Where a servo's lead leaves its case, mud and water must stay out, and the lead must fold straight down so that the servo passes its chassis opening. This piece fills the gap round the lead.

Datum: the lead's middle core at the cover's outer face; x outward, z up.

- Lead: three round cores, 1.4 diameter, side by side at 1.4 pitch.
- Notch in the cover, open at the top: 9 wide from x 0 to -2.2, then 7 wide to x -3.5. Both widths are at z 2.02; the notch is 3.6 high and its sides narrow downward by 8 degrees.
- The case above presses down at z 2.02 with a spigot whose outer side is at x -1.05; further out its face is at z 2.4. The cover's seal lip, 0.4 thick and 0.38 high, stands at the outer face, from x 0 to -0.4, and is interrupted across the notch. Between lip and spigot the seam's O-ring, 0.5 thick, crosses the notch and needs a seat at z 2.02.
- Below the notch a gutter 6.8 wide and 2.2 deep takes the folded lead.
- Nothing may project past x 0; inside, the space is free to x -6.
- Oil, grease, splashes; 20,000 a year.

It has to seal against a moulded notch and three cores at once, so it is compression moulded in NBR, which stands oil and grease.

Head and neck follow the notch but are 0.3 wider and 0.3 higher. Pushed down the 8 degree taper, they wedge tight on both sides and the floor. A flange 0.9 thick behind the wall stops the grommet from being pulled out with the lead. Along the top a strip 0.38 high carries the cover's lip across the gap.

The cores pass through 1.2 holes, so each is gripped by 0.2; a 0.7 slot joins the holes, and a side core forms them together. The outer 2.2 is cut away below the top of the cores in a mouth 4.6 wide. There the cores, 4.2 across, turn down into the gutter without standing out past the face.

The part in CadQuery (millimetres):

```python
"""Grommet. Origin: on the lead's middle core, in the outer face of the cover."""

import math

import cadquery as cq

CASE_L = 40
COVER_H = 11.2
SEAL_INSET = 0.95
GROOVE_W = 0.65
GROOVE_H = 0.38
COVER_L = 40.2
GUTTER_DEPTH = 2.2
GUTTER_WALL = 1.3
HEAD_W, NECK_W, NOTCH_H, NOTCH_TAPER = 9, 7, 3.6, 8  # the grommet lies flush in a tapered notch
FLANGE, MOUTH_W, NECK_SQUEEZE, CORE_HOLE, CORE_WEB = 0.9, 4.6, 0.3, 1.2, 0.7  # it is tight in the notch and grips the cores
SEAT_Z = COVER_H - GROOVE_H
CORE_D, LEAD_Z = 1.4, 8.8


def notch(width, height, x, top):
    """A section of the grommet or of its notch, across the lead at x; it narrows downward from top."""
    half = width / 2
    foot = half - height * math.tan(math.radians(NOTCH_TAPER))
    return (
        cq.Workplane("YZ", origin=(x, 0, 0))
        .polyline([(-half, top), (-foot, top - height), (foot, top - height), (half, top)])
        .close()
    )


def lead_way():
    """The three cores side by side, through the grommet."""
    length = GUTTER_DEPTH + GUTTER_WALL + FLANGE
    web = cq.Workplane("YZ").rect(2 * CORE_D, CORE_WEB).extrude(-length)
    cores = cq.Workplane("YZ").rarray(CORE_D, 1, 3, 1).circle(CORE_HOLE / 2).extrude(-length)
    return web.union(cores)


way, top = lead_way(), SEAT_Z - LEAD_Z
head, neck = (notch(width + NECK_SQUEEZE, NOTCH_H + NECK_SQUEEZE, 0, top) for width in (HEAD_W, NECK_W))
flange = notch(NECK_W + 2 * FLANGE, NOTCH_H + FLANGE, -GUTTER_DEPTH - GUTTER_WALL, top)

# carries the cover's lip on across the notch
lip_l = (COVER_L - CASE_L) / 2 + SEAL_INSET - GROOVE_W
lip = cq.Workplane("XY", origin=(-lip_l, 0, top)).box(
    lip_l, HEAD_W + NECK_SQUEEZE, GROOVE_H, centered=(False, True, False)
)

# the mouth is open to the gutter
mouth = cq.Workplane("XY", origin=(0, 0, CORE_D / 2 - NOTCH_H)).box(
    2 * GUTTER_DEPTH, MOUTH_W, NOTCH_H, centered=(True, True, False)
)

grommet = (
    head.extrude(-GUTTER_DEPTH)
    .union(neck.extrude(-(GUTTER_DEPTH + GUTTER_WALL)))
    .union(flange.extrude(-FLANGE))
    .union(lip)
    .cut(mouth)
    .cut(way)
)

result = grommet
```
